The bracket closes the rear of a robot's servo motor. Measure from its front face and the axis; angles run from horizontal, seen from behind.

- It clamps an octagonal steel core, 174 over the flats. Four 10 mm bars stand 4 out of the core at radius 86, from 67.5°, tapped M6.
- A steel bearing sleeve, 68.1 across, is pressed in from 7.5 to 26.8; it carries 730 N.
- The encoder seats at 31: 40 mm pilot, 86 mm base, four M4 at radius 38, from 45°. It must run true to the bearing.
- A cap seats at 47: four M4 at radius 85, from 22.5°.
- The power connector sits on top, 25 back and 106 above the axis: M3 on a 31.8 square, body 34.9 across.
- Windings and leads fill radii 50 to 78, down to 28, but only to 23.5 between 100° and 150°.
- Also needed: an M4 earth screw, a way for a sensor lead, an M8 lifting eye.
- 20,000 a year.

A connector block, a bearing hub and a dozen screw bosses on one thin shell suit aluminium die casting at 20,000 a year. The main draw is along the axis, with 0.6° of draft outside and 1.5° in the cores; a slide from above forms the connector block and the lifting boss.

Walls are 4 mm, and a little more where the draft thickens them. The connector block's are thinner, 2.7 mm at the top and 3.5 mm at the foot, and 1.6 mm is left outside the four M6 counterbores. The hub has 4.5 mm round the sleeve, and steps outward behind the windings into a well for the encoder. Four 3 mm ribs tie that well to the bar bosses, so the bearing's load reaches the clamped corners.

The 68 JS7 nest and the 40 H7 encoder register are bored in one chucking, which keeps them on one axis; the sleeve's bore is finished after it is pressed in, true to that register. Each bar seat is 6 mm deep for a 4 mm bar end: the spare 2 mm lets the bracket clamp the core and not the bars. The earth screw has a boss of its own inside, and the sensor lead a 6 mm hole.

CAD program (CadQuery, mm):

```python
"""Rear bracket. z = 0 is its front face, with z toward the rear and y upward.

A size that ends in _AT counts from the motor's mounting face, 197 ahead of that.
"""

import math
import cadquery as cq

FRAME = 174  # over the flats
HALF = FRAME / 2
EDGE_R = 3
LEAD_IN = 0.5
DIE_DRAFT, DIE_CORE_DRAFT, DIE_STOCK = 0.6, 1.5, 0.8
MOULD_DRAFT = 1
SCREWS = {3: (5.5, 2.5, 0.5, 3.4, 6), 4: (7, 3, 0.7, 4.5, 8), 5: (8.5, 4, 0.8, 5.5, 10), 6: (10, 5, 1, 6.6, 11), 8: (13, 6, 1.25, 9, 15)}
PITCH = {d: row[2] for d, row in SCREWS.items()}
CLEAR = {d: row[3] for d, row in SCREWS.items()}
CBORE = {d: row[4] for d, row in SCREWS.items()}
TAP_DRILL = {3: 2.5, 4: 3.3, 5: 4.2, 6: 5, 8: 6.8}
DRILL_POINT = 140
EYE_THREAD = 15  # M8 lifting eye
REAR_BEARING, REAR_BEARING_AT = (30, 62, 16), 205  # 6206
WAVE_H = 2.8
NEST_D = 68
SHEET, SHEETS, STACK_AT = 0.5, 170, 112  # the steel core's sheets: each core is gauged under the press, and made up with a sheet more or less to within 0.25
STACK_L = SHEET * SHEETS
BRACKET_AT = STACK_AT + STACK_L
BAR_D = 10
BAR_R = 86
BAR_ANGLE = 67.5
BAR_SEAT = 6
BAR_BOSS_D = 15
BRACKET_END_AT = 244
BRACKET_L = BRACKET_END_AT - BRACKET_AT
BRACKET_ROOM, BRACKET_WALL, DIE_R = 83, 4, 1.5
NEST_R, NEST_FROM = 38.5, 7.5  # the rear bearing's hub
NEST_FLOOR = REAR_BEARING_AT + REAR_BEARING[2] + WAVE_H - BRACKET_AT
ENCODER_AT, WELL_R = 228, 45
WELL_FLOOR = ENCODER_AT - BRACKET_AT
BRACKET_SINK, BRACKET_RIB_T, BRACKET_RIB_FROM, SMALL_BOSS_D, SMALL_BOSS_FROM = 7, 3, 29, 8, 16
BLOCK_W, BLOCK_R, BLOCK_TOP, POWER_AT = 42, 6, 106, 222
STEP_W, STEP_AT, STEP_RAMP, STEP_TOP = 62, 231, 30, HALF + 0.8  # the top flat rises beside the block
POWER_WAY, POWER_WAY_R = 36.5, 15
REAR_EYE_X, REAR_EYE_AT, REAR_EYE_D = 54, 223, 16
REAR_EYE_TOP = HALF - 0.5
EYE_DIMPLE_X, EYE_DIMPLE_L = 43.5, 8  # cores the web beside the lifting eye
EARTH_R = 68
EARTH_ANGLE = 135
EARTH_SEAT = 30
EARTH_THREAD = 9
GROMMET_HOLE, GROMMET_R, GROMMET_ANGLE = 6, 57, 270
M4_THREAD = 11
POWER_THREAD = 10
POWER_PLUG = dict(flange=41.3, t=3, holes=31.8, d=34.9, pitch=1.41, barrel=18, back=8)  # MIL-DTL-5015 size 22
BASE_PILOT_D = 40
BASE_SCREW_R = 38
BASE_SCREW_ANGLE = 45
CAP_SCREW_R = 85
CAP_SCREW_ANGLE = 22.5


def polar(r, angle):
    return r * math.cos(math.radians(angle)), r * math.sin(math.radians(angle))


def lean(height, degrees):
    return height * math.tan(math.radians(degrees))


def corner_points(count, r, first):
    return [polar(r, first + k * 360 / count) for k in range(count)]


def plug_holes(plug):
    return corner_points(4, plug["holes"] / math.sqrt(2), 45)


def turned(points, radii=None):
    """A half section (r, z) revolved about z; radii maps a point's place in the list to its fillet."""
    half = cq.Sketch().polygon([*points, points[0]])
    for k, radius in (radii or {}).items():
        corner = cq.selectors.NearestToPointSelector((*points[k], 0))
        half = half.reset().vertices(corner).fillet(radius)
    return cq.Workplane("XZ").placeSketch(half.reset()).revolve(360, (0, 0, 0), (0, 1, 0))


def drill_depth(d, thread):
    return thread + 2 * PITCH[d]


def tapped_hole(d, thread):
    """A blind tapped hole that runs down from z = 0."""
    core, depth = TAP_DRILL[d] / 2, drill_depth(d, thread)
    return turned([(0, 0), (d / 2, 0), (d / 2, -thread), (core, -thread), (core, -depth), (0, -depth - lean(core, 90 - DRILL_POINT / 2))])


def top(height, z, x=0):
    """A work plane that faces upward, with its y toward the front."""
    return cq.Plane(origin=(x, height, z), xDir=(1, 0, 0), normal=(0, 1, 0))


def from_front(points, z):
    return [cq.Location((x, y, z), (1, 0, 0), 180) for x, y in points]


def from_rear(points, z):
    return [cq.Location((x, y, z)) for x, y in points]


def placed(tool, places):
    return cq.Compound.makeCompound([tool.val().moved(place) for place in places])


def eight_sides(half):
    corners = corner_points(8, half / math.cos(math.pi / 8), 22.5)
    return cq.Sketch().polygon([*corners, corners[0]])


def rounded_square(width, radius):
    return cq.Sketch().rect(width, width).vertices().fillet(radius)


def drafted_square(plane, width, radius, height, draft):
    """A rounded square that narrows away from its plane; a negative height runs down."""
    inset = lean(abs(height), draft)
    far = rounded_square(width - 2 * inset, radius - inset).moved(cq.Location((0, 0, height)))
    return cq.Workplane(plane).placeSketch(rounded_square(width, radius), far).loft()


BARS = corner_points(4, BAR_R, BAR_ANGLE)
BASE_SCREWS = corner_points(4, BASE_SCREW_R, BASE_SCREW_ANGLE)
CAP_SCREWS = corner_points(4, CAP_SCREW_R, CAP_SCREW_ANGLE)
EARTH = polar(EARTH_R, EARTH_ANGLE)
GROMMET = polar(GROMMET_R, GROMMET_ANGLE)
CORED_D = 6


def core_pin(d, length, draft=DIE_CORE_DRAFT):
    """The room of a die's pin, which runs down from z = 0."""
    return turned([(0, 0), (d / 2, 0), (d / 2 - lean(length, draft), -length), (0, -length)])


NEST_CUT = [(NEST_D / 2 + 2 * LEAD_IN, NEST_FROM - LEAD_IN), (NEST_D / 2, NEST_FROM + LEAD_IN), (NEST_D / 2, NEST_FLOOR),
            (BASE_PILOT_D / 2, NEST_FLOOR), (BASE_PILOT_D / 2, WELL_FLOOR - LEAD_IN)]
WELL_CUT = [(BASE_PILOT_D / 2 + LEAD_IN, WELL_FLOOR), (WELL_R - 1, WELL_FLOOR), (WELL_R - 1, WELL_FLOOR + 2)]


def rear_bracket_room():
    """The room for the coil ends and leads, round the bearing's hub, with its bosses and ribs."""
    front, end, floor, skin = -DIE_STOCK, BRACKET_L + DIE_STOCK, BRACKET_L - BRACKET_WALL, DIE_STOCK / 2
    tower_r, tower_from = WELL_R + BRACKET_WALL, WELL_FLOOR - BRACKET_WALL
    # the eight-sided room, less the bosses in its corners
    outline = (
        eight_sides(BRACKET_ROOM)
        .parray(BAR_R, BAR_ANGLE, 360, 4)
        .circle(BAR_BOSS_D / 2, mode="s")
        .reset()
        .vertices()
        .fillet(2 * DIE_R)
    )
    room = (
        cq.Workplane("XY", origin=(0, 0, front))
        .placeSketch(outline)
        .extrude(floor - front, taper=DIE_CORE_DRAFT)
        .faces(">Z")
        .edges()
        .fillet(DIE_R)
    )
    room = room.cut(turned([(0, NEST_FROM), (NEST_R, NEST_FROM), (NEST_R + 0.7, tower_from), (tower_r, tower_from), (tower_r + 0.6, floor),
                            (tower_r + 4, floor), (tower_r + 4, end), (0, end)], {2: DIE_R, 3: 2 * DIE_R, 4: DIE_R}))
    for places, start, d in ((BASE_SCREWS, SMALL_BOSS_FROM, SMALL_BOSS_D), (CAP_SCREWS, EARTH_SEAT + 2, SMALL_BOSS_D + 1), ([EARTH], EARTH_SEAT - skin, SMALL_BOSS_D)):
        boss = turned([(0, 0), (d / 2, 0), (d / 2 + lean(end - start, 2), end - start), (0, end - start)])
        room = room.cut(placed(boss, from_rear(places, start)))
    rib_h = end - BRACKET_RIB_FROM
    spread = 2 * lean(rib_h, 2)
    rib = (
        cq.Workplane("XY", origin=((tower_r + BAR_R) / 2, 0, BRACKET_RIB_FROM))
        .rect(BAR_R - WELL_R, BRACKET_RIB_T)
        .workplane(offset=rib_h)
        .rect(BAR_R - WELL_R + spread, BRACKET_RIB_T + spread)
        .loft()
    )
    for k in range(4):
        room = room.cut(rib.rotate((0, 0, 0), (0, 0, 1), BAR_ANGLE + 90 * k))
    return room


def rear_bracket_casting():
    """Die casting, faced to length; a slide from above forms the connector block and the lifting boss."""
    end, skin = BRACKET_L + DIE_STOCK, DIE_STOCK / 2
    block_z, block_foot = POWER_AT - BRACKET_AT, HALF - 1
    eye_z = REAR_EYE_AT - BRACKET_AT

    eye_l, eye_spread = 3 * REAR_EYE_D, 2 * lean(2 * REAR_EYE_D, DIE_CORE_DRAFT)
    eye = (
        cq.Workplane(top(REAR_EYE_TOP, eye_z, REAR_EYE_X - REAR_EYE_D))
        .slot2D(eye_l, REAR_EYE_D)
        .workplane(offset=-2 * REAR_EYE_D)
        .slot2D(eye_l + eye_spread, REAR_EYE_D + eye_spread)
        .loft()
        .faces(">Y")
        .edges()
        .fillet(1)
    )
    step_spread = 2 * lean(2, 90 - STEP_RAMP)
    step = (
        cq.Workplane(top(STEP_TOP, STEP_AT - BRACKET_AT))
        .center(0, -BRACKET_L / 2)
        .rect(STEP_W, BRACKET_L)
        .workplane(offset=-2)
        .rect(STEP_W + step_spread, BRACKET_L + step_spread)
        .loft()
    )

    casting = (
        cq.Workplane("XY")
        .placeSketch(eight_sides(HALF).vertices().fillet(EDGE_R))
        .extrude(end + 2 * DIE_R, taper=DIE_DRAFT)
    )
    # the connector block, filleted round its foot
    casting = casting.union(drafted_square(top(block_foot, block_z), BLOCK_W + 0.5, BLOCK_R, BLOCK_TOP + skin - block_foot, MOULD_DRAFT))
    block_side = BLOCK_W / 2 + 1
    casting = casting.edges(
        cq.selectors.BoxSelector((-block_side, HALF - 1, 1), (block_side, HALF + 1, end), boundingbox=True)
    ).fillet(DIE_R)
    # the lifting boss, filleted where it leaves the sloping flat
    casting = casting.union(eye)
    casting = (
        casting.edges(
            cq.selectors.BoxSelector((30, 50, eye_z - 11), (70, 90, eye_z + 12), boundingbox=True)
        )
        .filter(lambda e: e.Center().x + e.Center().y < HALF * math.sqrt(2) + 1)
        .fillet(DIE_R)
    )
    casting = casting.union(step)
    casting = casting.intersect(
        cq.Workplane("XY").box(2 * BLOCK_TOP, 2 * BLOCK_TOP, BRACKET_L, centered=(True, True, False))
    )

    casting = casting.cut(drafted_square(top(BLOCK_TOP + skin, block_z), POWER_WAY, POWER_WAY_R, BRACKET_ROOM - BLOCK_TOP - 3, DIE_CORE_DRAFT))
    casting = casting.cut(rear_bracket_room())
    casting = casting.cut(turned([(0, WELL_FLOOR + skin), (WELL_R, WELL_FLOOR + skin), (WELL_R + 0.6, end), (0, end)], {1: 1}))
    for x, pin in ((REAR_EYE_X, core_pin(CORED_D, EYE_THREAD + 3)), (EYE_DIMPLE_X, core_pin(CORED_D, EYE_DIMPLE_L, 3))):
        casting = casting.cut(placed(pin, [top(REAR_EYE_TOP, eye_z, x).location]))
    return casting


bracket = rear_bracket_casting()
bracket = bracket.cut(turned([(0, NEST_FROM - LEAD_IN), *NEST_CUT, *WELL_CUT, (0, WELL_FLOOR + 2)]))

# tie bars: screw heads at the rear, seats at the front
rear_face = cq.Workplane("XY", origin=(0, 0, BRACKET_L))
bracket = bracket.copyWorkplane(rear_face).pushPoints(BARS).cboreHole(CLEAR[6], CBORE[6], BRACKET_SINK)
bar_seat = turned([(0, 0), (BAR_D / 2 + LEAD_IN, 0), (BAR_D / 2, LEAD_IN), (BAR_D / 2, BAR_SEAT), (0, BAR_SEAT)])
bracket = bracket.cut(placed(bar_seat, from_rear(BARS, 0)))

bracket = bracket.cut(placed(tapped_hole(4, M4_THREAD), from_rear(CAP_SCREWS, BRACKET_L) + from_rear(BASE_SCREWS, WELL_FLOOR)))

# earth screw
bracket = bracket.cut(cq.Workplane("XY", origin=(*EARTH, EARTH_SEAT)).circle(SMALL_BOSS_D / 2 + 1).extrude(-1))
bracket = bracket.cut(placed(tapped_hole(4, EARTH_THREAD), from_front([EARTH], EARTH_SEAT)))

bracket = bracket.copyWorkplane(rear_face).pushPoints([GROMMET]).hole(GROMMET_HOLE, BRACKET_WALL + 1)

bracket = bracket.cut(placed(tapped_hole(8, EYE_THREAD), [top(REAR_EYE_TOP, REAR_EYE_AT - BRACKET_AT, REAR_EYE_X).location]))

block_face = top(BLOCK_TOP, POWER_AT - BRACKET_AT).location
bracket = bracket.cut(placed(tapped_hole(3, POWER_THREAD), [block_face * place for place in from_rear(plug_holes(POWER_PLUG), 0)]))

result = bracket
```
